The rear half of a robot's forearm turns about the elbow and carries a rolling front half; 200 are made a year, and its weight loads two joints. From the point where elbow axis (z) and forearm axis (x) cross, the elbow reducer is bolted on at z = 85 mm (flange 238 mm, spigot 198 mm and 45 mm long, sixteen M10 screws on 218 mm), and the roll joint's housing at x = 578 mm (spigot 132 mm and 21 mm long, twelve M8 screws on 167 mm, in threes 17° apart, and an 8 mm dowel at y = z = 56.6 mm). A servo 80 mm square and 162 mm long goes inside at the elbow, and its shaft runs forward at z = −45 mm with a 35 mm coupling between x = 504 and 554 mm. Elbow torque peaks at 4,000 N m; at the ends of travel a post 156 mm from the elbow axis, reaching down to z = 101 mm, must be met, with 120 kN in a crash.

Weight counts here, and the inside must hold a motor, a shaft and cables. A hollow sand casting in A356 does that in one piece, with walls of about 9 mm.

The elbow is a barrel of 256 mm. The reducer sits in one end; the other opens 218 mm wide, so the motor goes in on its bracket, and a flat rim takes a cover. From there the body narrows to a neck of 150 mm.

The coupling sets the bore of that neck: it reaches 45 + 17.5 = 62.5 mm off the axis, so I bore 131 mm and keep 3 mm clear. In the 9.5 mm wall that remains, even the full 4,000 N m gives 29 MPa. Gussets run between the groups of three screws, which leaves their heads free.

A lug of 62 × 50 mm on the flank meets the stop posts. In a crash it bends to less than 130 MPa.

The model, in FreeCAD:

```python
"""Rear forearm. Its near side is +z; with the forearm level, +y looks down."""

import math
import FreeCAD as App
import Part
from FreeCAD import Vector

STOCK = 3  # on the faces of castings that are machined
DRAFT = 1.5  # the cast bosses and flanges lean by it
SLOPE = math.tan(math.radians(DRAFT))
LEAD = 0.8  # lead-in chamfers
PITCH = {3: 0.5, 4: 0.7, 5: 0.8, 6: 1, 8: 1.25, 10: 1.5, 12: 1.75, 14: 2, 16: 2, 20: 2.5}
TAP_DRILL = {3: 2.5, 4: 3.3, 5: 4.2, 6: 5, 8: 6.8, 10: 8.5, 12: 10.2, 14: 12, 16: 14, 20: 17.5}
CLEARANCE = {3: 3.4, 4: 4.5, 5: 5.5, 6: 6.6, 8: 9, 10: 11, 12: 13.5, 16: 17.5, 20: 22}
POINT = 118  # drills for blind holes
DOWEL, DOWEL_SLIP = (8, 20), 8.02  # a dowel stands half in each piece; the hole that slides over it


def polar(r, angle, centre=(0, 0)):
    return centre[0] + r * math.cos(math.radians(angle)), centre[1] + r * math.sin(math.radians(angle))


def ring(d, count, start=0.0):
    return [polar(d / 2, start + 360 * k / count) for k in range(count)]


def frame(origin, x_dir, z_dir):
    return App.Placement(origin, App.Rotation(x_dir, z_dir.cross(x_dir), z_dir, "ZXY"))


def facing(normal, x=0.0, y=0.0, z=0.0):
    """The plane through a point that looks along an axis."""
    way = {"+X": Vector(1, 0, 0), "+Z": Vector(0, 0, 1), "-Z": Vector(0, 0, -1)}[normal]
    return frame(Vector(x, y, z), Vector(0, 1, 0) if "X" in normal else Vector(1, 0, 0), way)


def radial(r, angle, z):
    """The plane that looks outward from a point of a round face about Z."""
    return frame(Vector(*polar(r, angle), z), Vector(0, 0, 1), Vector(*polar(1, angle), 0))


def outline(points, y=0.0):
    """A closed polygon across Y; at y = 0 it is the half section of a turned piece."""
    corners = [Vector(x, y, z) for x, z in points]
    return Part.Face(Part.makePolygon(corners + corners[:1]))


def turned(points):
    return outline(points).revolve(Vector(0, 0, 0), Vector(0, 0, 1), 360)


def rounded(size, r, z):
    """A rectangle with round corners."""
    x, y = size[0] / 2 - r, size[1] / 2 - r
    arcs = [[Vector(*polar(r, 90 * k + turn, centre), z) for turn in (0, 45, 90)]
            for k, centre in enumerate([(x, y), (-x, y), (-x, -y), (x, -y)])]
    edges = []
    for arc, following in zip(arcs, arcs[1:] + arcs[:1]):
        edges += [Part.Arc(*arc).toShape(), Part.makeLine(arc[2], following[0])]
    return Part.Wire(edges)


def holes(on, at, d, depth, blind=False, m=0, thread=0):
    """Like holes at points of a plane that looks out of the metal."""
    r = d / 2
    side = [(r, 0), (r, -depth)]
    if thread:
        side = [(m / 2, 0), (m / 2, -thread)] + [(r, -thread), (r, -depth)] * (depth > thread)
    tip = r / math.tan(math.radians(POINT / 2)) if blind else 0
    tool = turned([(0, 0), *side, (0, -depth - tip)])
    return [tool.transformed((on * App.Placement(Vector(x, y, 0), App.Rotation())).toMatrix()) for x, y in at]


def tapped(on, at, m, reach):
    """Blind, for a screw that goes in by reach."""
    thread = math.ceil(reach + 1.5 * PITCH[m])
    return holes(on, at, TAP_DRILL[m], math.ceil(thread + 2 * PITCH[m]), True, m, thread)


def tapped_through(on, at, m, depth):
    return holes(on, at, TAP_DRILL[m], depth, False, m, depth)


def clear(on, at, m, depth):
    return holes(on, at, CLEARANCE[m], depth)


def passage(on, m, depth):
    """A grease way that ends in another, tapped at its mouth for a plug."""
    return holes(on, [(0, 0)], TAP_DRILL[m], depth, True, m, 1.5 * m)


def seat(on, d, depth=0, over=0, lead=0):
    """A round recess in a plane, open upward for over. With no depth it is a spot face."""
    r = d / 2
    mouth = [(r + lead, 0), (r, -lead)] if lead else [(r, over)]
    return turned([(0, over), *mouth, (r, -depth), (0, -depth)]).transformed(on.toMatrix())


def pocket(on, size, r, depth=0, over=0):
    """The same with straight sides and round corners."""
    room = Part.Face(rounded(size, r, -depth)).extrude(Vector(0, 0, depth + over))
    return room.transformed(on.toMatrix())


def pad(on, size, r, depth, draft=0.0):
    """A boss that reaches depth behind its face."""
    grow = depth * math.tan(math.radians(draft))
    foot = rounded((size[0] + 2 * grow, size[1] + 2 * grow), r + grow, -depth)
    return Part.makeLoft([rounded(size, r, 0), foot], True, True).transformed(on.toMatrix())


def post(on, d, depth):
    return Part.makeCylinder(d / 2, depth, Vector(0, 0, -depth)).transformed(on.toMatrix())


def drum(d, low, high):
    """A round boss along Z that is drafted away from z = 0."""
    return turned([(0, low), (d / 2 + low * SLOPE, low), (d / 2, 0), (d / 2 - high * SLOPE, high), (0, high)])


ZERO_KEY = 6  # a bridge key of this width enters the slots on both sides of a joint only at the axis's zero


def spline(points, first, last):
    """A smooth cubic through points at parameters 0, 1, 2..., with the given derivatives at its ends."""
    count = len(points) - 1
    slopes = [first] + [Vector(0, 0, 0)] * (count - 1) + [last]
    for _ in range(60):
        for i in range(1, count):
            slopes[i] = ((points[i + 1] - points[i - 1]) * 3 - slopes[i - 1] - slopes[i + 1]) * 0.25
    poles = [points[0], points[0] + first * (1 / 3)]
    poles += [points[i] * 2 - points[i + 1] + (slopes[i] * 2 + slopes[i + 1]) * (1 / 3) for i in range(1, count)]
    poles += [points[-1] - last * (1 / 3), points[-1]]
    curve = Part.BSplineCurve()
    curve.buildFromPolesMultsKnots(poles, [4] + [1] * (count - 1) + [4], [float(k) for k in range(count + 1)], False, 3)
    return curve.toShape()


def section(x, y0, y1, z0, z1, n):
    """The outline across X at x, widest at z = 0. n: 2 an ellipse, 6 nearly square. Both halves lean in by the draft."""
    y, half, edges = (y0 + y1) / 2, (y1 - y0) / 2, []
    for high in (z1, z0):
        lean = 2 * SLOPE * abs(high) * min(n - 2, 1)
        turns = [k * math.pi / 400 for k in range(401)]
        rise = [abs(math.sin(t)) ** (2 / n) if 0 < k < 400 else 0 for k, t in enumerate(turns)]
        fine = [Vector(x, y + (half - lean * r) * math.copysign(abs(math.cos(t)) ** (2 / n), math.cos(t)), high * r) for t, r in zip(turns, rise)]
        run = [0]
        for a, b in zip(fine, fine[1:]):
            run.append(run[-1] + (b - a).Length)
        points = [fine[0]]
        for k in range(1, 12):
            s = run[-1] * k / 12
            i = max(j for j in range(400) if run[j] <= s)
            points.append(fine[i] + (fine[i + 1] - fine[i]) * ((s - run[i]) / (run[i + 1] - run[i])))
        points.append(fine[-1])
        ways = [Vector(0, -SLOPE * abs(high), way * high) for way in (1, -1)]
        edges.append(spline(points, *(way * (run[-1] / 12 / way.Length) for way in ways)))
    return Part.Wire(edges)


def even(rows, count=16):
    """Rows at even steps, on curves that pass through the given ones and never overshoot them."""
    steps = [math.hypot(b[0] - a[0], max(abs(v - u) for u, v in zip(a[1:5], b[1:5]))) for a, b in zip(rows, rows[1:])]
    rates = [[(v - u) / h for u, v in zip(a, b)] for a, b, h in zip(rows, rows[1:], steps)]
    slopes = [rates[0], *([2 * p * q / (p + q) if p * q > 0 else 0 for p, q in zip(a, b)] for a, b in zip(rates, rates[1:])), rates[-1]]
    out = []
    for i in range(count):
        s, k = i * sum(steps) / (count - 1), 0
        while k < len(steps) - 1 and s > steps[k]:
            s, k = s - steps[k], k + 1
        t, h = s / steps[k], steps[k]
        out.append([(1 + 2 * t) * (1 - t) ** 2 * a + t * (1 - t) ** 2 * h * p + t * t * (3 - 2 * t) * b + t * t * (t - 1) * h * q
                    for a, b, p, q in zip(rows[k], rows[k + 1], slopes[k], slopes[k + 1])])
    return out


def body(rows):
    """A smooth solid along X through rows (x, y0, y1, z0, z1, n)."""
    return Part.makeLoft([section(*row) for row in even(rows)], True, False, False, 8)


class J3:
    """A two-stage cycloidal reducer. z = 0 is the face that the case is bolted by; the carrier looks to +z."""
    d = 238
    spigot = 198
    back = 45  # the spigot's length
    case_holes = ring(218, 16)
    m = 10


J3_FACE = 85
ELBOW_LUG, ELBOW_LUG_AT, ELBOW_LUG_DRAFT = (62, 50), (152, 0, 126), 8  # on the forearm's near flank
BARREL, BARREL_FAR, BARREL_NEAR, BARREL_FLOOR, BARREL_BLEND = 256, -102, 131, 24, 12
REAR_FLANGE = 184
REAR_FLANGE_X = 560
DRUM_X = 578
REAR_ROWS = [(20, -120, 120, -94, 100, 3.4), (80, -115, 113, -92, 96, 3.2), (140, -106, 100, -88, 91, 3), (230, -94, 87, -82, 84, 2.7),
             (320, -84, 79, -77, 78, 2.4), (420, -78, 76, -75, 75, 2.1), (500, -75, 75, -75, 75, 2), (REAR_FLANGE_X + 6, -75, 75, -75, 75, 2)]
REAR_WALL, REAR_NECK, ELBOW_ROOM = 9, 151, 218
FACET = [(100, 88), (330, 76), (400, 76), (400, 140), (100, 140)]  # the flat on the near flank
J4_MOTOR_X = 62
BRACKET_T = 12
BRACKET_FOOT = 60
BRACKET_W = 128
BRACKET_Z = 16
DRUM_SPIGOT = (132, 21)
COUPLING_ROOM = (131, 96)  # bored with the pilot, it clears the front coupling by 3 wherever the core lies: across, deep
ELBOW_INLET_ANGLE, ELBOW_INLET_Z = 120, 35  # under the barrel; its way ends in the gap behind the reducer
GROUP_PITCH, REAR_GROUPS, SIDE_CUTTER = 17, (0, 90, 180, 270), 63  # a flange's screws stand in threes between four gussets
REAR_GUSSETS = (69, 58, 56)  # half across their flanks, where their crests begin, and their length
FLANK_SCREWS = [(332, -25), (303, -10)]  # they stop two holes for a user's hose clip
J3_FRAME = facing("+Z", z=J3_FACE)
J3_RECESS = seat(J3_FRAME, J3.d + 3, over=BARREL_NEAR - J3_FACE)
J3_CASE_BORE = seat(J3_FRAME, J3.spigot, J3.back + 2, lead=LEAD)
J3_CASE_TAPS = tapped(J3_FRAME, J3.case_holes, J3.m, 20)
ELBOW_FRAME = facing("-Z", z=BARREL_FAR)
ELBOW_FACE = seat(ELBOW_FRAME, BARREL + 4, over=STOCK)
ELBOW_COVER_TAPS = tapped(ELBOW_FRAME, ring(235, 8, 22.5), 5, 8)
BRACKET_X = J4_MOTOR_X + BRACKET_T - BRACKET_FOOT / 2
BRACKET_FRAME = facing("-Z", BRACKET_X, 0, BRACKET_Z)
BRACKET_SEAT = pocket(BRACKET_FRAME, (BRACKET_FOOT + 12, BRACKET_W + 12), 12, over=STOCK)
BRACKET_TAPS = tapped(BRACKET_FRAME, [(x, y) for x in (-20, 6) for y in (-54, 54)], 6, 8)
BARREL_CLAMPING = tapped_through(facing("-Z", z=BARREL_FLOOR), [(-48, -56), (-48, 56)], 8, J3_FACE - J3.back - 4 - BARREL_FLOOR)  # they hold the casting for milling, and are plugged
ELBOW_INLET = passage(radial(BARREL / 2 + 0.5, ELBOW_INLET_ANGLE, ELBOW_INLET_Z), 8, 48)
DRUM_FRAME = facing("+X", DRUM_X)
DRUM_FACE = seat(DRUM_FRAME, REAR_FLANGE + 6, over=2 * STOCK)
DRUM_PILOT = seat(DRUM_FRAME, DRUM_SPIGOT[0], DRUM_SPIGOT[1] + 1, lead=LEAD)
COUPLING_BORE = seat(DRUM_FRAME, *COUPLING_ROOM)
DRUM_DOWEL = holes(DRUM_FRAME, [polar(80, 45)], DOWEL_SLIP, DOWEL[1] / 2 + 1, True)
BARREL_ZERO = pocket(facing("+Z", 0, -123, BARREL_NEAR), (ZERO_KEY, 16), 2.5, 6)
FLANK_FRAMES = [facing("+Z", x, y, z) for (x, y), z in zip(FLANK_SCREWS, (73, 75))]
FLANK_FACES = [seat(on, 12, over=6) for on in FLANK_FRAMES]
FLANK_TAPS = [tool for on in FLANK_FRAMES for tool in tapped_through(on, [(0, 0)], 5, 17)]


def screw_groups(d, groups):
    return [polar(d / 2, group + k * GROUP_PITCH) for group in groups for k in (-1, 0, 1)]


DRUM_HOLES = clear(DRUM_FRAME, screw_groups(167, REAR_GROUPS), 8, DRUM_X - REAR_FLANGE_X)


def flange(d, x0, x1):
    """A round flange on the forearm's axis, as cast: both faces lean in from the parting plane z = 0."""
    lean = d / 2 * SLOPE
    points = [(x0, -d / 2), (x1, -d / 2), (x1 + lean, 0), (x1, d / 2), (x0, d / 2), (x0 - lean, 0)]
    disc = outline(points, -d).extrude(Vector(0, 2 * d, 0))
    return disc.common(post(facing("+X", x1 + d), d, 3 * d))


def gussets(x, size):
    """Four corners that rise from the tube to a flange at x; their flanks lean in from the parting plane z = 0."""
    half, crest, length = size
    side = [(half + crest * SLOPE, 0), (half, crest), (crest, half), (-crest, half), (-half, crest)]
    wires = []
    for along, share in ((0, 1), (-length, 0.78)):
        points = [Vector(x + along, turn * share * y, turn * share * z) for turn in (1, -1) for y, z in side]
        wires.append(Part.makePolygon(points + points[:1]))
    return Part.makeLoft(wires, True, True)


def back_face(on, neck, groups):
    """What a side cutter takes from behind a flange at each group of screws, so that their washers bear."""
    r, cutter = (neck + SIDE_CUTTER) / 2, SIDE_CUTTER / 2
    room = []
    for group in groups:
        start, end = group - GROUP_PITCH, group + GROUP_PITCH
        outer = [polar(r + cutter, angle) for angle in (start, group, end)]
        inner = [polar(r - cutter, angle) for angle in (end, group, start)]
        last = [outer[2], polar(cutter, end + 90, polar(r, end)), inner[0]]
        first = [inner[2], polar(cutter, start - 90, polar(r, start)), outer[0]]
        slot = Part.Wire([Part.Arc(*[Vector(x, y, 0) for x, y in arc]).toShape() for arc in (outer, last, inner, first)])
        room.append(Part.Face(slot).extrude(Vector(0, 0, -2 * STOCK)).transformed(on.toMatrix()))
    return room


def rear_forearm_skin():
    whole = body(REAR_ROWS).cut(outline(FACET, -BARREL).extrude(Vector(0, 2 * BARREL, 0)))
    whole = whole.fuse(drum(BARREL + 2, BARREL_FAR - STOCK, BARREL_NEAR))
    halves = []
    for z in (0, -200):  # the two halves of the mould
        half = whole.common(Part.makeBox(800, 400, 200, Vector(-200, -200, z)))
        curves = []
        for e in half.Edges:
            if isinstance(e.Curve, (Part.Line, Part.Circle)):
                continue
            middle = e.valueAt((e.FirstParameter + e.LastParameter) / 2)
            if abs(middle.z) > 1 and math.hypot(middle.x, middle.y) < BARREL / 2 + 2:
                curves.append(e)
        halves.append(half.makeFillet(BARREL_BLEND, curves))
    arm = halves[0].fuse(halves[1])
    arm = arm.fuse(flange(REAR_FLANGE, REAR_FLANGE_X - 2, DRUM_X + 2))
    arm = arm.fuse(gussets(REAR_FLANGE_X, REAR_GUSSETS))
    arm = arm.fuse(pad(facing("+Z", *ELBOW_LUG_AT), ELBOW_LUG, 6, 54, ELBOW_LUG_DRAFT))
    return arm.removeSplitter()


def rear_forearm_cores():
    """The hollow from the elbow to the drum, and the reducer's seat."""
    rows = [(x, y0 + REAR_WALL, y1 - REAR_WALL, z0 + REAR_WALL, min(z1 - REAR_WALL - 5, 82 - x / 20), n) for x, y0, y1, z0, z1, n in REAR_ROWS[:-2]]
    mouth = DRUM_SPIGOT[0] / 2 - 2
    rows += [(x, -mouth, mouth, -mouth, mouth, 2) for x in (500, DRUM_X + 50)]
    hollow = body(rows).cut(post(facing("+Z", z=BARREL_NEAR), BARREL - 8, BARREL_NEAR - BARREL_FLOOR))
    hollow = hollow.fuse(post(facing("+Z", z=BARREL_FLOOR), ELBOW_ROOM, BARREL_FLOOR - BARREL_FAR + 50)).removeSplitter()
    hollow = hollow.cut(pad(facing("-Z", BRACKET_X, 0, BRACKET_Z - STOCK), (BRACKET_FOOT + 2, BRACKET_W + 2), 8, 20))
    reducer = [(0, 90), (J3.d / 2 - 1.5, 90), (J3.d / 2 - 1.5, STOCK), (J3.spigot / 2 - STOCK, STOCK), (J3.spigot / 2 - STOCK, -J3.back - 2), (J3.spigot / 2 - 14, -J3.back - 4), (0, -J3.back - 4)]
    return [hollow, turned(reducer).transformed(J3_FRAME.toMatrix())]


arm = rear_forearm_skin()
for core in rear_forearm_cores():
    arm = arm.cut(core)
arm = arm.cut([J3_RECESS, J3_CASE_BORE, *J3_CASE_TAPS, BARREL_ZERO, *FLANK_FACES, *FLANK_TAPS])
arm = arm.cut([ELBOW_FACE, *ELBOW_COVER_TAPS, BRACKET_SEAT, *BRACKET_TAPS, *BARREL_CLAMPING, *ELBOW_INLET])
arm = arm.cut([DRUM_FACE, DRUM_PILOT, *DRUM_HOLES, *DRUM_DOWEL])
arm = arm.cut(COUPLING_BORE)
arm = arm.cut(back_face(facing("+X", REAR_FLANGE_X), REAR_NECK, REAR_GROUPS))

result = arm.removeSplitter()
Part.show(result)
```
